Design the arm that links a servo's shaft to a pushrod. Heights are from the shaft's end. The shaft has a 25-tooth straight spline, 4.9 mm over the tips and 4.45 mm at the roots, down to -3.2 mm. A gate scar of up to 2.9 x 0.5 mm may stand on its end. The servo's roof is at -3.9 mm, and nothing may rise above 5.9 mm. A 2.3 mm screw holds the arm, with a head of 5.7 x 1.4 mm on a toothed washer of 6.8 x 0.5 mm.

The pushrod ends in a 1.2 mm wire. A swing of 45 degrees must move it at least 4.5 mm, and the 0.25 N m stall torque must give at least 25 N. At neutral the arm has to set within 1.5 degrees of square, without cutting or filing. It lives outdoors on model aircraft; 100,000 a year.

Travel asks for a radius of at least 6.4 mm, and force for at most 10 mm. The holes sit at 7.7 mm, which gives 5.4 mm and 32 N.

One spline tooth is 14.4 degrees, far too coarse for setting neutral. Six equal lobes solve that. Six and 25 have no common factor, so the lobes offer steps of 2.4 degrees, and the best one is within 1.2 degrees.

Acetal is tough, stands damp and wears slowly against the wire. Each lobe is 4.4 mm wide and 1.6 mm thick; at stall it bends at about 15 MPa where it leaves the flared hub. The holes are 1.4 mm, an easy fit for the wire.

The spline is cut 0.015 mm a side tighter than the shaft's, so the arm pushes on without play. A pocket above it clears the gate scar, and the screw then pulls the arm down fully. A dish sinks the washer 0.8 mm into the top.

CAD program (build123d, mm):

```python
"""Horn. Its origin is on the shaft's axis at the hub's underside, 3.2 mm below the shaft's end; Z_SHAFT_END and Z_HORN count from the servo's base."""

from math import cos, pi, radians, sin, tan
from build123d import *

SLIP = 0.1  # play a side where one moulding locates another
GATE_SCAR = 0.5
SPLINE_TEETH, SPLINE_D, SPLINE_ROOT = 25, 4.9, 4.45  # the 25-tooth, 4.9 mm spline of micro and mini servos
SPLINE_GRIP = 0.015
Z_SHAFT_END = 36.9
SHAFT_GATE_D = 2.9  # ring gate on the shaft's end, inside the horn's seat
HORN_LOBES, HORN_REACH, HORN_LOBE_W, HORN_VALLEY_R, HORN_HOLE, HORN_T = 6, 7.7, 4.4, 1.9, 1.4, 1.6
HORN_HUB_D, Z_HORN, HORN_ANGLE = 7.7, (33.7, 39.2), -7
DISH_R, DISH_DEPTH, DISH_BLEND = (3.5, 4.3), 0.8, 1
FLARE_R, FLARE_H = 5.3, 1.2  # the hub widens under the dish
WASHER = (2.5, 6.8, 0.5)
HANGING = (Align.CENTER, Align.CENTER, Align.MAX)


def level(z):
    return Plane.XY.offset(z)


def edges_at(part, z):
    return part.edges().filter_by(lambda e: abs(e.bounding_box().min.Z - z) < 1e-3 and abs(e.bounding_box().max.Z - z) < 1e-3)


def serration(count, root, tip, z):
    """Section of a straight knurl or spline between two diameters."""
    corners = []
    for k in range(count):
        for share, d in ((-0.42, root), (-0.12, tip), (0.12, tip), (0.42, root)):
            angle = 2 * pi * (k + share) / count
            corners.append((d / 2 * cos(angle), d / 2 * sin(angle)))
    with BuildSketch() as plan:
        Polygon(*corners, align=None)
    return plan.sketch.moved(Location((0, 0, z)))


def spline(z, grow=0):
    """Serration shared by the output shaft and the horn."""
    return serration(SPLINE_TEETH, SPLINE_ROOT + 2 * grow, SPLINE_D + 2 * grow, z)


def post(r, z0, z1, draft=1):
    """A round boss or core of radius r at z0 that narrows toward z1."""
    small = r - abs(z1 - z0) * tan(radians(draft))
    low, high = (r, small) if z1 > z0 else (small, r)
    return Solid.make_cone(low, high, abs(z1 - z0), level(min(z0, z1)))


seat, top = Z_SHAFT_END - Z_HORN[0], Z_HORN[1] - Z_HORN[0]
with BuildPart() as horn:
    with BuildSketch(level(top - HORN_T)) as star:
        with PolarLocations(HORN_REACH / 2, HORN_LOBES, HORN_ANGLE):
            SlotCenterToCenter(HORN_REACH, HORN_LOBE_W)
        fillet(star.vertices().filter_by(lambda v: Vector(v).length < HORN_REACH - 1), HORN_VALLEY_R)
    extrude(amount=HORN_T)
    fillet(edges_at(horn, top), 0.2)
    add(post(HORN_HUB_D / 2, top - HORN_T, 0))
    fillet(edges_at(horn, 0), 0.3)
    with Locations(level(top - HORN_T)):
        Cone(HORN_HUB_D / 2 - 0.1, FLARE_R, FLARE_H, align=HANGING)
    with Locations(level(top)):
        with PolarLocations(HORN_REACH, HORN_LOBES, HORN_ANGLE):
            Hole(HORN_HOLE / 2)
        Cone(*DISH_R, DISH_DEPTH, align=HANGING, mode=Mode.SUBTRACT)
        Hole(WASHER[0] / 2)
    fillet(edges_at(horn, top).filter_by(GeomType.CIRCLE).filter_by(lambda e: abs(e.radius - DISH_R[1]) < 1e-3), DISH_BLEND)
    extrude(spline(0, -SPLINE_GRIP), seat, mode=Mode.SUBTRACT)
    add(post(SPLINE_D / 2 + 0.15, 0, 0.5, 45), mode=Mode.SUBTRACT)
    add(post(SHAFT_GATE_D / 2 + SLIP, seat, seat + GATE_SCAR), mode=Mode.SUBTRACT)  # room for the shaft's gate scar

result = horn.part
```
